We need the barrel of a double-acting air cylinder, 10,000 a year. It joins two end caps whose faces stand 143 mm apart, and the piston runs in it on lip seals and a guide band made for a 63 H8 bore.

Measured from either end face: the cap's spigot, 62.94 mm across, reaches 10 mm in, and its O-ring seals between 3.8 and 6.5 mm. Four M8 screws on a 56.5 mm square reach 17 mm in. Each clamps with 8.3 kN, of which the air takes up 935 N.

The caps are 73 mm square at the joint, and nothing should stand out beyond them. Pressure is 12 bar, with peaks of 15 bar near the ends. The piston carries a magnet, which a switch clamped on the outside must sense. The air is dry and nobody re-greases the bore.

One section serves the whole length, so I extrude it in aluminium 6063-T6, which also lets the magnet's field through. The tube is 67 mm outside. Its 2 mm wall carries 1.5 x 63/(2 x 2) = 24 MPa at the pressure peak.

Four lobes, 12.5 mm wide, put metal round the screws: 2.25 mm outside each M8 thread. They reach 69 mm across, inside the caps, and give the switch something to clamp on. Their holes are extruded at 6 mm, then drilled 6.8 mm for 24 mm from each end. The thread runs 20 mm deep, 3 mm past the screw.

The bore is honed to 63.03 mm, because anodising then narrows it, still within H8, and leaves a hard face for the seals. A cone 2 mm long opens each end by 0.6 mm on the radius, so that the seals enter without being cut. It ends before the O-ring's place.

The model, in FreeCAD:

```python
"""Barrel."""

import math

import FreeCAD as App
import Part
from FreeCAD import Vector

BORE = 63
STROKE = 80
LENGTH = 121 + STROKE  # between the mounting faces, ISO 6431
SQUARE = 56.5  # mounting threads, ISO 15552
CAP_L = 29
BARREL_L, BARREL_D, LOBE_D, LOBE_FILLET = LENGTH - 2 * CAP_L, 67, 12.5, 3
HONED_D = BORE + 0.03  # the anodising closes it to 63 H8
BARREL_LEAD, BARREL_LEAD_L = 0.6, 2
LOBE_HOLE_D, BARREL_DRILL_DEPTH, BARREL_TAP_DEPTH, BARREL_SINK_D = 6, 24, 20, 8.6
SCREW_M = 8
SCREW_CORE = 6.8
CORNERS = [(x * SQUARE / 2, y * SQUARE / 2) for x, y in ((1, 1), (-1, 1), (-1, -1), (1, -1))]
Z = Vector(0, 0, 1)


def half_section(*points):
    """A face through (radius, z) points, to revolve about z."""
    corners = [Vector(radius, 0, z) for radius, z in points]
    return Part.Face(Part.makePolygon(corners + corners[:1]))


def barrel_profile():
    radius, lobe_r = BARREL_D / 2, LOBE_D / 2
    reach = math.hypot(SQUARE, SQUARE) / 2

    # one lobe along +x: the fillet's centre, its ends and its middle
    across = lobe_r + LOBE_FILLET
    centre = Vector(math.sqrt((radius + LOBE_FILLET) ** 2 - across ** 2), across, 0)
    on_barrel = centre * (radius / (radius + LOBE_FILLET))
    on_lobe = Vector(centre.x, lobe_r, 0)
    inward = (on_barrel + on_lobe) * 0.5 - centre
    middle = centre + inward * (LOBE_FILLET / inward.Length)
    tip = Vector(reach, lobe_r, 0)

    def below(p):
        return Vector(p.x, -p.y, 0)

    diagonal = radius * math.sqrt(0.5)
    quarter = [
        Part.Arc(below(on_barrel), below(middle), below(on_lobe)).toShape(),
        Part.LineSegment(below(on_lobe), below(tip)).toShape(),
        Part.Arc(below(tip), Vector(reach + lobe_r, 0, 0), tip).toShape(),
        Part.LineSegment(tip, on_lobe).toShape(),
        Part.Arc(on_lobe, middle, on_barrel).toShape(),
        # the barrel, up to the next lobe
        Part.Arc(on_barrel, Vector(diagonal, diagonal, 0), Vector(on_barrel.y, on_barrel.x, 0)).toShape(),
    ]
    edges = [e.rotated(Vector(), Z, angle) for angle in (45, 135, 225, 315) for e in quarter]
    return Part.Face(Part.Wire(edges))


r = HONED_D / 2
barrel = barrel_profile().extrude(Vector(0, 0, BARREL_L))
bore = half_section((0, 0), (r + BARREL_LEAD, 0), (r, BARREL_LEAD_L), (r, BARREL_L - BARREL_LEAD_L),
                    (r + BARREL_LEAD, BARREL_L), (0, BARREL_L)).revolve(Vector(), Z, 360)

# lobe hole, drilled, tapped and countersunk at 90 degrees from both ends
hole_end = [
    (BARREL_SINK_D / 2, 0),
    (SCREW_M / 2, (BARREL_SINK_D - SCREW_M) / 2),
    (SCREW_M / 2, BARREL_TAP_DEPTH),
    (SCREW_CORE / 2, BARREL_TAP_DEPTH),
    (SCREW_CORE / 2, BARREL_DRILL_DEPTH),
    (LOBE_HOLE_D / 2, BARREL_DRILL_DEPTH),
]
other_end = [(radius, BARREL_L - z) for radius, z in reversed(hole_end)]
hole = half_section((0, 0), *hole_end, *other_end, (0, BARREL_L)).revolve(Vector(), Z, 360)

result = barrel.cut([bore] + [hole.translated(Vector(x, y, 0)) for x, y in CORNERS])
Part.show(result)
```
